A small lever turns with the rear end of an actuator's shaft and carries a magnet past two switches. Heights are from the actuator's rear face.

The shaft end is 11.9 mm in diameter with four flats 10 mm across, from 6.5 mm up to its tip at 19.5 mm. The lever turns inside a housing of 13.8 mm inner radius with a roof at 18 mm, open round the shaft. It must be locked and released with a key through a 4.5 mm hole in the housing's wall, 10.5 mm up and 90 degrees anticlockwise from the magnet in mid-swing, seen from the rear.

The magnet is a 3 x 3 x 8 mm block, its long side along the shaft. The switches sit outside the wall at 22.6 mm radius, from 6.5 to 19.5 mm up, so the magnet should be as far out as it safely can.

It swings 101 degrees at up to 900 degrees a second on average, with no other load. Yearly need: 6,000.

The lever must not shift the magnetic field, so it is plastic: glass-filled nylon, moulded round a square core.

The bore follows the four flats with 0.2 mm of play and half a degree of draft, so the flats carry the turning and the screw only takes up the slack. The hub is 15.5 mm across and 11 mm high, which fits under the roof with 0.5 mm to spare.

A nose reaches out 12.5 mm and leaves about 1 mm to the wall. The magnet is glued into a pocket 8.5 mm deep that is open at the nose's tip, so no plastic adds to the distance. It still works across 10.1 mm, and that has to be tried with the chosen switch.

At 90 degrees to the nose a lug gives depth for a brass M3 insert, in a 4 mm hole drilled after moulding. A thread cut in the plastic would wear with repeated setting. The screw sits 7 mm from the lever's outer end, level with the key hole.

CAD program (OpenSCAD, mm):

```openscad
// Magnet lever. z = 0 is its outer end, 17.5 mm up from the actuator's rear face, and z points toward that face.

$fn = 96;

DRAFT = 1;
SHORT_D = 11.9;
FLATS = 10;
LEVER_D = 15.5;
LEVER_H = 11;
LEVER_PLAY = 0.2;
NOSE_W = 8;
NOSE_REACH = 12.5;
LUG_W = 8;
LUG_REACH = 9.4;
LEVER_R = 1.2;
MAGNET_W = 3;
MAGNET_T = 3;
MAGNET_SUNK = 8.5;
GLUE = 0.1;
SET_SCREW_Z = 7;
INSERT_D = 4;
eps = 0.01;

function slope(angle) = tan(angle);

// A cone between two heights, with radius r at z = 0, narrowing upward by the draft angle.
module drafted(r, low, high, angle) {
    translate([0, 0, low])
        cylinder(h = high - low, r1 = r - low * slope(angle), r2 = r - high * slope(angle));
}

// A moulded pocket with draft, going down from z = 0.
module cored(length, width, radius, depth, angle) {
    hull()
        for (x = [-1, 1], y = [-1, 1])
            translate([x * (length / 2 - radius), y * (width / 2 - radius), 0])
                drafted(radius, -depth, eps, -angle);
}

// An arm along +x, with rounded corners and fillets where it meets the hub.
module arm(reach, width) {
    hull()
        for (x = [0, reach - LEVER_R], y = [-1, 1])
            translate([x, y * (width / 2 - LEVER_R), 0])
                drafted(LEVER_R, 0, LEVER_H, DRAFT);

    fillet_y = width / 2 + LEVER_R;
    fillet_x = sqrt(pow(LEVER_D / 2 + LEVER_R, 2) - pow(fillet_y, 2));
    for (side = [0, 1])
        mirror([0, side, 0])
            difference() {
                linear_extrude(LEVER_H)
                    polygon([[0, 0], [fillet_x, 0], [fillet_x, fillet_y]]);
                translate([fillet_x, fillet_y, 0])
                    drafted(LEVER_R, -eps, LEVER_H + eps, -DRAFT);
            }
}

// The shaft's four flats, narrowing upward.
module bore() {
    mouth = LEVER_PLAY + 2 * LEVER_H * slope(DRAFT / 2);
    low_side = FLATS + mouth + 2 * eps * slope(DRAFT / 2);
    high_side = FLATS + mouth - 2 * (LEVER_H + 1) * slope(DRAFT / 2);
    intersection() {
        drafted((SHORT_D + mouth) / 2, -eps, LEVER_H + 1, DRAFT / 2);
        translate([0, 0, -eps])
            linear_extrude(LEVER_H + 1 + eps, scale = high_side / low_side)
                square(low_side, center = true);
    }
}

// A hub on the shaft's four flats, a nose for the magnet along +x, and a lug for the set screw along -y.
module moulded_lever() {
    flare = 2 * (GLUE + MAGNET_SUNK * slope(DRAFT / 2));
    difference() {
        union() {
            drafted(LEVER_D / 2, 0, LEVER_H, DRAFT);
            arm(NOSE_REACH, NOSE_W);
            rotate([0, 0, -90])
                arm(LUG_REACH, LUG_W);
        }
        bore();
        translate([NOSE_REACH, 0, LEVER_H])
            cored(2 * MAGNET_T + flare, MAGNET_W + flare, 0.2, MAGNET_SUNK, DRAFT / 2);
    }
}

difference() {
    moulded_lever();
    translate([0, 0, SET_SCREW_Z])
        rotate([90, 0, 0])
            cylinder(h = LUG_REACH + eps, d = INSERT_D);
}
```
